- **Job:** closes a service window in a robot's connector plate and carries the encoder backup battery and its board on the inside, so both come out together.
- **Window:** 112 × 84 mm. Its centre is the datum, x across, y up. The plate has four M4 threads at (±62, ±48). A seal of solid NBR rubber lies between, 1 mm thick and squeezed to 0.8 mm.
- **Battery holder:** two M3 screws at (−26, ±33), through ears 3 mm thick.
- **Board:** four press-in standoffs, Ø4.2, on a 35 × 55 rectangle centred at (28, 0). Their M3 bores are open from end to end.
- **Room outside:** fittings begin 74 mm to the right of the datum and 55 mm below it.
- **Load:** under 100 g of contents; the seal's pressure.
- **Environment:** dust and splashes, IP54.
- **Quantity:** 300 a year.

This is a flat lid that must press a seal evenly and hold two small units. I cut it by laser from 3 mm DC01 steel, then drill, tap and powder coat it.

The outline is 136 × 108 mm. That laps the window by 12 mm all round, enough for the seal and the four 4.5 mm screw holes, and stays 1 mm clear of the fitting below.

The thickness comes from the battery screws. An M3 thread has a pitch of 0.5 mm, so 3 mm gives six turns without welded nuts. The same thickness holds the pressed standoffs, but it does not keep the edges from bowing between the corner screws. Solid rubber has a modulus of about 4 N/mm², but a strip 12 mm wide and 1 mm thick, gripped on both faces, can hardly spread and is some fifty times stiffer. To squeeze it by a fifth takes about 40 N/mm², or 200 kN over the whole seal, and four M4 screws give some 16 kN. Even 10 N on each millimetre of edge, over the 124 mm between screws, would bow half the lid, a section of 54 × 3 mm, by 1.2 mm, and the seal is squeezed by 0.2 mm at most. So a solid seal goes slack halfway along, and with it the lid misses IP54. I therefore ask the seal's designer for soft closed-cell rubber, 1.5 mm thick, with its screw holes widened to 9 mm, which leaves at least 4 mm of rubber between hole and window. In each hole lies an M4 washer 0.8 mm thick, which sets the gap. Squeezed to 0.8 mm, such rubber pushes back with about 0.15 N/mm², or 1.8 N on each millimetre of edge. That bows the lid by 0.2 mm, and halfway along the seal keeps 0.5 mm of its 0.7 mm squeeze. That is a third of its thickness, enough to keep out dust and splashes.

The M3 threads go right through, so their screws need sealing thread locker. The standoff holes are also through holes, and rely on the press fit to seal round the standoffs. The standoffs' own bores open on the outside, so the board's screws need the same thread locker.

The part in build123d (millimetres):

```python
"""Battery lid. The origin is the window's centre, on the lid's outer face; z points into the box, so y points down."""

import math
from collections import namedtuple
from build123d import *

X, Y, Z = Vector(1, 0, 0), Vector(0, 1, 0), Vector(0, 0, 1)
LEAD_IN = 0.5
SEAL_LEAD_ANGLE = 30
PITCH = {3: 0.5, 4: 0.7, 5: 0.8, 6: 1, 8: 1.25, 10: 1.5, 12: 1.75, 20: 1.5}  # M20 x 1.5 is the thread of cable glands
TAP_DRILL = {3: 2.5, 4: 3.3, 5: 4.2, 6: 5, 8: 6.8, 10: 8.5, 12: 10.2, 20: 18.5}
CLEARANCE = {3: 3.4, 4: 4.5, 5: 5.5, 6: 6.6, 8: 9, 10: 11}


def at(origin, way, across=None):
    """A place whose Z points along way."""
    return Plane(origin, across or (Y if abs(Vector(way).X) > 0.99 else X), way).location


def placed(place, points, z=0):
    """Flat points, put at a place."""
    return [(place * Pos(x, y, z)).position for x, y in points]


def corners(width, height, x=0, y=0):
    return [(x + i * width / 2, y + k * height / 2) for i, k in ((-1, -1), (1, -1), (1, 1), (-1, 1))]


Cut = namedtuple("Cut", "name kind size depth way points")
HATCH_SIZE = (136, 108)
HATCH_THICK = 3
HATCH_SCREWS = corners(124, 96)  # at each, an M4 washer under the lid sets the seal's gap
BOARD_AT = (28, 0)
BOARD_HOLES = corners(35, 55)
PACK_AT = (-26, 0)
PACK_HOLES = [(0, 33), (0, -33)]


def tapped(name, size, thickness, points):
    return Cut(name, "thread", size, thickness + 1, Z, placed(Pos(), points, thickness))


STANDOFF_HOLES = [(x + BOARD_AT[0], y + BOARD_AT[1]) for x, y in BOARD_HOLES]
HATCH_TAPS = [tapped("battery pack screws", 3, HATCH_THICK, [(x + PACK_AT[0], y + PACK_AT[1]) for x, y in PACK_HOLES]),
    Cut("standoff holes", "drill", 4.2, HATCH_THICK + 1, Z, placed(Pos(), STANDOFF_HOLES, HATCH_THICK))]


def tangents(arcs, inset=0):
    """For each arc of an outline: its centre, its radius, and the angles of the normals where it begins and ends."""
    arcs = [(Vector(x, y), r - inset) for x, y, r in arcs]
    normals = [math.atan2((b - a).Y, (b - a).X) - math.acos((r - s) / (b - a).length) for (a, r), (b, s) in zip(arcs, arcs[1:] + arcs[:1])]
    return [(centre, r, normals[k - 1], normals[k]) for k, (centre, r) in enumerate(arcs)]


def outline(arcs, inset=0):
    """The face inside an outline."""
    bends = []
    for centre, r, begin, end in tangents(arcs, inset):
        turn = (end - begin) % math.tau if r > 0 else -((begin - end) % math.tau)
        bends.append([centre + Vector(math.cos(begin + turn * t), math.sin(begin + turn * t)) * r for t in (0, 0.5, 1)])
    pairs = zip(bends, bends[1:] + bends[:1])
    return Face(Wire([e for a, b in pairs for e in (Edge.make_three_point_arc(*a), Edge.make_line(a[2], b[0]))]))


def disc(diameter, x=0, y=0):
    return Face(Wire.make_circle(diameter / 2, Plane((x, y, 0))))


def polygon(points):
    return Face(Wire.make_polygon([Vector(*p) for p in points]))


def half_section(points):
    """(diameter, z) points as a face to revolve about Z."""
    return polygon([(d / 2, 0, z) for d, z in points])


def turned(points, place=Location()):
    return place * Solid.revolve(half_section(points), 360, Axis.Z)


def rod(diameter, start, end, place=Location()):
    return place * Solid.make_cylinder(diameter / 2, abs(end - start), Plane((0, 0, min(start, end))))


def prism(face, start, end, place=Location()):
    return place * Solid.extrude(Pos(0, 0, start) * face, Z * (end - start))


def cutter(cut):
    d, deep = cut.size, cut.depth
    if cut.kind == "face":
        return prism(polygon(corners(*d)), 0, deep)
    if cut.kind in ("spot", "clear"):
        return prism(outline(d) if isinstance(d, list) else disc(d), 0, deep)
    if cut.kind == "bore":
        return turned([(0, 0.5), (d + 2 * LEAD_IN, 0.5), (d + 2 * LEAD_IN, 0), (d, -LEAD_IN), (d, -deep), (0, -deep)])
    if cut.kind == "mouth":
        return turned([(0, 0.5), (d + 2 * LEAD_IN, 0.5), (d + 2 * LEAD_IN, 0), (d - 2 * LEAD_IN, -2 * LEAD_IN), (0, -2 * LEAD_IN)])
    if cut.kind == "cone":
        long = deep / math.tan(math.radians(SEAL_LEAD_ANGLE))
        return turned([(0, 0.2), (d + 2 * deep, 0.2), (d + 2 * deep, 0), (d - 2 * deep, -2 * long), (0, -2 * long)])
    if cut.kind == "tap":
        floor = -deep - 3 * PITCH[d]
        return turned([(0, 2), (d, 2), (d, -deep), (TAP_DRILL[d], -deep), (TAP_DRILL[d], floor), (0, floor)])
    return rod(d, -deep, 2)


def machine(*cuts):
    """Takes machined features off the part that is being built."""
    for cut in cuts:
        tool = cutter(cut)
        add([at(p, cut.way) * tool for p in cut.points], mode=Mode.SUBTRACT)


def pierce(diameter, points):
    """Round holes in the sketch that is being drawn."""
    with Locations(*points):
        Circle(diameter / 2, mode=Mode.SUBTRACT)


with BuildPart() as part:
    with BuildSketch():
        RectangleRounded(*HATCH_SIZE, 5)
        pierce(CLEARANCE[4], HATCH_SCREWS)
    extrude(amount=HATCH_THICK)
    machine(*HATCH_TAPS)

result = part.part
```
